When a compressed-air filter is vented, its water must run out by itself. This plunger opens and closes the drain. Heights in mm from the flat seat of the drain sleeve.
- Seat: 15 across, with a 6.8 bore down to -14.5.
- Seal: a 6x1.5 O-ring, which must stay on the plunger at assembly and lie on the seat in use.
- Spring: 5.7 outside, 4.9 bore, pushing up with 1.2 N at -6.7 when the drain is open. Stroke: 1.
- Stem: 3 mm steel, set into this part along its axis, top end at +1 when open. It has three grooves, 2.4 across and 1 wide.
- Under pressure, the stem lifts the plunger by hand. Water must then flow although the pressure holds the O-ring on its seat. At 16 bar about 78 N presses the plunger down.
- Dirty water with oil traces, 5 to 45 °C.
- Yearly need: 20,000.

The difficult case is draining under pressure: the plunger rises, but its O-ring stays on the seat. So the water gets its own way, over the ring and down through six flutes in the skirt, each 1 mm wide and 0.8 mm deep.

The skirt is 6.4 mm wide. It stretches the 6 mm ring slightly and keeps it captive, and it runs with 0.4 mm of play in the sleeve. Its end rests on the spring. The ring's recess is 1.2 mm deep, so when the 12 mm rim lands on the seat, the 1.5 mm cord is squeezed by 20% and no more. It is 10 mm wide, so the ring has room to stay behind as the plunger lifts.

I mould the plunger in acetal over the steel stem; acetal slides well and takes up little water. It fills the stem's three grooves, which share 78 N (16 bar on the stretched ring's mean diameter of 7.9 mm) over 28 mm², or 2.8 MPa in shear. The flutes lie along the tool's pull. A slim pin stands on top.

The model, in build123d:

```python
"""Drain plunger. Its skirt runs in the sleeve and keeps the O-ring captive. Lifted under pressure, it leaves the ring on the seat, and the water runs over it and down the flutes.

z = 0 is the plunger's rim, which lies on the seat when the drain is shut and 1 above it when open.
From FLOOR_Z to PLUNGER_Z, names ending in _Z count from the axis of the filter's ports."""

import math
from build123d import *

DRAFT = 0.6
GLAND = 1.2  # room for a 1.5 cord
FLOOR_Z = -92.5
SLEEVE_HEAD_T = 2
PLUNGER_D, PLUNGER_PIN_D, PLUNGER_TOP_Z = 12, 2.2, -84
PLUNGER_SKIRT, PLUNGER_END_Z, PLUNGER_RING, DRAIN_STROKE = 6.4, -97.2, (6, 1.5), 1
SKIRT_FLUTES, SKIRT_FLUTE_W, SKIRT_CORE = 6, 1, 4.8
DRAIN_STEM_D, DRAIN_COLLAR_D, DRAIN_COLLAR_T, DRAIN_CLIP, DRAIN_GROOVE_W, DRAIN_LAND = 3, 4.6, 1.5, (2.3, 6, 0.6), 0.7, 1  # the clip to DIN 6799
ANCHOR_D, ANCHORS = 2.4, [(-z - 1, -z) for z in (1, 3, 5)]  # grooves that hold the plunger on its stem
DRAIN_FLOOR_Z = -114
DRAIN_HUB_Z = -115.8
DRAIN_SEAT_Z = FLOOR_Z + SLEEVE_HEAD_T
PLUNGER_Z = DRAIN_SEAT_Z + DRAIN_STROKE
CUT = Mode.SUBTRACT


def lean(height, angle=DRAFT):
    """What draft takes off a diameter over that height."""
    return 2 * abs(height) * math.tan(math.radians(angle))


def ring_seat(ring):
    """Outside diameter of the recess for an O-ring that is squeezed along its axis."""
    return ring[0] + 2.4 * ring[1]


def turned(*outline, mode=Mode.ADD, at=Location()):
    """Revolves corners (diameter, z) or (diameter, z, radius) about the z axis of at."""
    with BuildSketch() as section:
        Polygon(*[(d / 2, z) for d, z, *_ in outline], align=None)
        for d, z, radius in (corner for corner in outline if len(corner) == 3):
            fillet(section.vertices().sort_by_distance((d / 2, z, 0))[0], radius)
    return revolve(at * (Plane.XZ * section.sketch), Axis.Z.located(at), mode=mode)


DRAIN_COLLAR_Z, DRAIN_CLIP_Z, SKIRT_Z = DRAIN_FLOOR_Z + DRAIN_STROKE - PLUNGER_Z, DRAIN_HUB_Z - PLUNGER_Z, PLUNGER_END_Z - PLUNGER_Z
DRAIN_TIP_Z = DRAIN_CLIP_Z - DRAIN_GROOVE_W - DRAIN_LAND
DRAIN_STEM = [(0, DRAIN_TIP_Z), (DRAIN_STEM_D, DRAIN_TIP_Z), (DRAIN_STEM_D, DRAIN_COLLAR_Z), (DRAIN_COLLAR_D, DRAIN_COLLAR_Z),
              (DRAIN_COLLAR_D, DRAIN_COLLAR_Z + DRAIN_COLLAR_T - 0.4), (DRAIN_STEM_D, DRAIN_COLLAR_Z + DRAIN_COLLAR_T), (DRAIN_STEM_D, 0), (0, 0)]


def make_drain_stem():
    with BuildPart() as stem:
        turned(*DRAIN_STEM)
        for d, low, high in ((DRAIN_CLIP[0], DRAIN_CLIP_Z - DRAIN_GROOVE_W, DRAIN_CLIP_Z), *[(ANCHOR_D, *anchor) for anchor in ANCHORS]):
            turned((d, low), (DRAIN_COLLAR_D, low), (DRAIN_COLLAR_D, high), (d, high), mode=CUT)
    return stem.part


top, seat = PLUNGER_TOP_Z - PLUNGER_Z, ring_seat((PLUNGER_SKIRT, PLUNGER_RING[1]))
with BuildPart() as plunger:
    turned((0, top), (PLUNGER_PIN_D - 0.2, top, 0.6), (PLUNGER_PIN_D, GLAND + 1.6, 0.4), (PLUNGER_D - 0.2, GLAND + 1.2, 0.8), (PLUNGER_D, 0),
           (seat, 0), (seat, GLAND, 0.3), (PLUNGER_SKIRT, GLAND, 0.3), (PLUNGER_SKIRT - lean(GLAND - SKIRT_Z), SKIRT_Z), (0, SKIRT_Z))
    with BuildSketch(Plane.XY.offset(GLAND)):
        with PolarLocations(SKIRT_CORE / 2, SKIRT_FLUTES):
            Rectangle((PLUNGER_SKIRT - SKIRT_CORE) / 2 + 0.4, SKIRT_FLUTE_W, align=(Align.MIN, Align.CENTER))
    extrude(amount=SKIRT_Z - GLAND, taper=-DRAFT, mode=CUT)
    add(make_drain_stem(), mode=CUT)

result = plunger.part
```
